Ten small fixing points hold the lower edges of a robot's base covers to its steel bottom plate.

- Each sits inside a 3 mm ABS cover whose inner face has a radius of 227 mm about the robot's axis.
- It stands on top of the plate. An M4 screw comes up from below, 210 mm from that axis.
- The cover's lower edge is 8 mm below the top of the plate.
- The covers come off for service, so the thread must last.
- No hole or mark may show on the cover's outside.
- Load: a 50 N outward pull by hand at one point.
- Mopped floors, daily wiping.
- Per year: 2,000.

Nothing may show outside, so the lug is bonded to the cover. ABS on ABS bonds well, and both grow alike with warmth. The lug is flat, so at 2,000 a year it is laser cut from 6 mm sheet, many at a time and without a tool.

It is 22 mm wide. Its outer end is cut to a 226.9 mm radius, which leaves 0.1 mm for the glue along the curved cover. That bond measures about 22 × 6 = 132 mm², so 50 N pulls on it with 0.4 MPa. But a hand pulls at the cover's lower edge, 8 + 3 = 11 mm below the middle of the bond. If the bond takes that whole moment, 50 × 11 = 550 N mm on a section modulus of 22 × 6² / 6 = 132 mm³ adds 4.2 MPa. That makes 4.6 MPa at the bond's lower edge. A sound methacrylate joint on ABS bears roughly 10 MPa, so it holds with a margin of about two.

A thread cut in ABS would wear out. So the hole is for an M4 insert, melted in, as long as the sheet is thick. It measures 5.6 mm, as common M4 inserts ask; a hole of 5 mm would be about 0.6 mm too tight. Where the insert's maker gives another size, that one goes into the program before the lug is cut. The inner end is a half round about that hole, which has at least 8.2 mm of plastic all round it.

The part in CadQuery (millimetres):

```python
"""Short lug. A bonded block

The origin is on the screw's axis, at the lug's underside, with z upward; the robot's axis is at x = -210.
"""

import math

import cadquery as cq

RIM_R = 230  # outside of the cover
WALL = 3
BOND = 0.1  # glue line
INSIDE_R = RIM_R - WALL - BOND
LUG_T = 6
LUG_W = 22
SHORT_LUG_R = 210

corner_x = math.sqrt(INSIDE_R**2 - (LUG_W / 2) ** 2) - SHORT_LUG_R

result = (
    cq.Workplane("XY")
    .moveTo(0, -LUG_W / 2)
    .lineTo(corner_x, -LUG_W / 2)
    .threePointArc((INSIDE_R - SHORT_LUG_R, 0), (corner_x, LUG_W / 2))
    .lineTo(0, LUG_W / 2)
    .threePointArc((-LUG_W / 2, 0), (0, -LUG_W / 2))
    .close()
    .extrude(LUG_T)
    .faces(">Z")
    .workplane(origin=(0, 0, 0))
    .hole(5.6)  # for a common M4 heat-set insert
)
```
